A wheel hub is held on its axle by one M8 x 16 cap screw in the axle's end, tightened to 12 N m. This part passes the screw's pull to the hub.

The hub has a round pocket in its outer face, 25 mm across and 13 mm deep, with a flat floor. The 17 mm axle bore opens in that floor, with a keyway 5 mm wide and 2.3 mm deep. The axle ends 1 mm below the floor, so the part has to bridge the bore without touching the axle. The axle's thread is 16 mm deep. The screw's head is 13 mm across and 8 mm high and must not stand out of the pocket, where it would catch on rubble. The hub is aluminium and is taken off for service. One to a wheel.

The screw pulls about 12 / (0.2 x 0.008) = 7.5 kN. A standard M8 washer, 16 mm across, would fall into the 17 mm bore, so this one is made.

At 24 mm across it drops into the pocket with 0.5 mm a side and covers the bore. Less its chamfer and the keyway it bears on about 184 mm², so the hub sees 41 MPa, which aluminium stands through many refittings.

Thickness is held between two limits. It must bridge the bore without dishing onto the axle, yet washer and head together have to stay within 13 mm. At 4 mm they take 12. The screw then still has 11 mm in the axle's thread.

The hole is 9 mm. I turn it from 303 stainless, which does not rust in an exposed pocket, part it off and face it to length. Both ends are alike, so it cannot go in the wrong way round.

CAD program (CadQuery, mm):

```python
"""End washer."""

import cadquery as cq

CLEAR = {3: 3.4, 4: 4.5, 5: 5.5, 8: 9, 12: 13.5}
LEAD_IN = 0.4
AXLE_SCREW = 8
END_WASHER, END_WASHER_THICK = 24, 4

washer = (
    cq.Workplane("XY")
    .circle(END_WASHER / 2)
    .circle(CLEAR[AXLE_SCREW] / 2)
    .extrude(END_WASHER_THICK)
    .faces("|Z")
    .edges()
    .chamfer(LEAD_IN)
)

result = washer
```
